- Closes the rear of a servo motor over its encoder and carries the encoder's receptacle. 10,000 a year.
- Datum: the motor's flat seat, 80 mm across, and its axis.
- A boss of 59 mm diameter stands 12.5 mm out of the seat. Its O-ring groove starts at 2.5 mm, is 3 wide and 1.65 deep, and holds a 2.5 mm cord.
- Four M3 threads, 5 mm deep, on 35.5 mm radius at 45° to the vertical.
- Inside, a steel can of 25.9 mm radius reaches 33.1 mm from the seat; loose leads behind it reach 39 mm.
- The receptacle faces up, centred 29.5 mm from the seat, its gasket face 48.5 mm above the axis. Flange 24.5 mm square, four M3 screws on an 18.3 mm square, body 13 mm across, tails 7 mm deep.
- Coolant spray, IP67, about 95 °C inside, knocks on the receptacle in parcels.

The shape joins a round cover to a square tower, with a seal at each end. Moulding it in PA6-GF30 gives both in one piece, with no paint and no drilling. The mould parts at the seat, and one slide forms the tower inside and out.

The mouth is about 59.6 mm across at the O-ring, which squeezes the cord by about a fifth. The flange is 12 mm deep. Solid, it would sink and warp, so it is cored between the screws to leave walls near 2.5 mm. The end wall is 2.5 mm too, and its inside lies 39.5 mm from the seat, just clear of the leads.

The tower is 25 mm square, enough for the receptacle's flange. Its corners are filled to hold four M3 brass inserts, because the receptacle may be taken off in service and threads cut in plastic would wear. Its rear face runs flush into the cup's end, which leaves no ledge to catch a knock.

The part in build123d (millimetres):

```python
"""Encoder cup."""

from collections import namedtuple
from math import cos, degrees, hypot, radians, sin, sqrt, tan
from build123d import *

LEAD_IN = 0.5
CUP_SLIP = 0.4
BOSS_D = 59
CUP_FLANGE_R, CUP_FLANGE_T = 39.5, 12
CUP_ROOT_R, CUP_END_R, CUP_L, CUP_EDGE = 32, 29.5, 42, 3
CUP_WALL = 2.5
CUP_SCREW_R = 35.5
DIMPLE_D = 2.5
TOWER_W, TOWER_TOP, TOWER_CORNER, TOWER_DRAFT = 25, 48.5, 2.5, 1
TOWER_AT = CUP_L - TOWER_W / 2
INSERT_D, INSERT_L = 4, 4
Shell = namedtuple("Shell", "flange corner thick pitch thread lead high nose bore rear rear_l")
SIGNAL = Shell(24.5, 3, 1.7, 18.3, 15.9, 1.06, 6.5, 0.6, 13, 13, 4)  # MIL-DTL-5015 shell 10SL, 5/8-24 UNEF
CLEAR = {2.5: 2.9, 3: 3.4, 4: 4.5}
UP = (Align.CENTER, Align.CENTER, Align.MIN)
DOWN = (Align.CENTER, Align.CENTER, Align.MAX)


def slope(degrees):
    return tan(radians(degrees))


def polar(r, angle):
    return r * cos(radians(angle)), r * sin(radians(angle))


def circle_of(r, count, start=0):
    return [polar(r, start + 360 * i / count) for i in range(count)]


def square_of(pitch):
    return circle_of(pitch / sqrt(2), 4, 45)


def outline(*corners, plane=Plane.XY):
    """A closed outline; a third number rounds that corner."""
    with BuildSketch(plane) as shape:
        with BuildLine():
            Polyline(*[c[:2] for c in corners], close=True)
        make_face()
        for c in corners:
            if len(c) > 2:
                fillet(shape.vertices().sort_by_distance((c[0], c[1], 0))[0], c[2])
    return shape.sketch


def profile(*corners):
    """Half section (radius, z) of a round piece."""
    return outline(*corners, plane=Plane.XZ)


def upright(y, z=0):
    """The level y above the axis, looking up, with its origin at the station z."""
    return Plane((0, y, z), x_dir=(1, 0, 0), z_dir=(0, 1, 0))


def cross_room(plane, wide, arm, column_r, corner_r):
    """A square room whose corners are filled by four screw columns."""
    with BuildSketch(plane) as room:
        Rectangle(wide, arm)
        Rectangle(arm, wide)
        fillet([v for v in room.vertices() if hypot(v.X, v.Y) < wide / 2], column_r)
        fillet([v for v in room.vertices() if max(abs(v.X), abs(v.Y)) > wide / 2 - 0.01], corner_r)
    return room.sketch


def cup_room():
    mouth_r, end = (BOSS_D + CUP_SLIP) / 2, CUP_L - CUP_WALL
    return profile((0, 0), (mouth_r + 0.15 + LEAD_IN, 0), (mouth_r + 0.15, 1), (mouth_r, CUP_FLANGE_T), (CUP_END_R - CUP_WALL + 0.25, end, 1), (0, end))


foot = CUP_END_R - 8
lean = (TOWER_TOP - foot) * slope(TOWER_DRAFT)
with BuildPart() as cup:
    revolve(profile((0, 0), (CUP_FLANGE_R + 0.2, 0), (CUP_FLANGE_R - 0.1, CUP_FLANGE_T, 0.6), (CUP_ROOT_R, CUP_FLANGE_T, 0.5),
                    (CUP_END_R, CUP_L, CUP_EDGE), (0, CUP_L)), Axis.Z)
    # the tower's rear face runs flush into the cup's end
    with BuildSketch(upright(foot, TOWER_AT - lean / 2)):
        RectangleRounded(TOWER_W + 2 * lean, TOWER_W + lean, TOWER_CORNER)
    with BuildSketch(upright(TOWER_TOP, TOWER_AT)):
        RectangleRounded(TOWER_W, TOWER_W, TOWER_CORNER)
    loft(ruled=True)
    revolve(cup_room(), Axis.Z, mode=Mode.SUBTRACT)
    extrude(cross_room(upright(TOWER_TOP, TOWER_AT), TOWER_W - 2 * CUP_WALL, SIGNAL.pitch - INSERT_D - 3, 3, 1), foot - TOWER_TOP, taper=TOWER_DRAFT, mode=Mode.SUBTRACT)
    # the flange is cored out between its screws
    with BuildSketch():
        with PolarLocations(0, 4):
            SlotArc(CenterArc((0, 0), (CUP_ROOT_R + CUP_FLANGE_R - 2) / 2, -35.5, 71), 4.8)
    extrude(amount=CUP_FLANGE_T - CUP_WALL, taper=1.5, mode=Mode.SUBTRACT)
    with Locations(*circle_of(CUP_SCREW_R, 4, 45)):
        Cone(CLEAR[3] / 2 + 0.15, CLEAR[3] / 2, CUP_FLANGE_T, align=UP, mode=Mode.SUBTRACT)
    with Locations(upright(TOWER_TOP, TOWER_AT)):
        with Locations(*square_of(SIGNAL.pitch)):
            Cylinder(INSERT_D / 2, INSERT_L + 0.5, align=DOWN, mode=Mode.SUBTRACT)
            Cone(1.5, 1.7, 17, align=DOWN, mode=Mode.SUBTRACT)
    with Locations((0, 0, CUP_L)):  # gate dimple
        Cone(DIMPLE_D / 2 - 0.5, DIMPLE_D / 2, 0.6, align=DOWN, mode=Mode.SUBTRACT)

result = cup.part
```
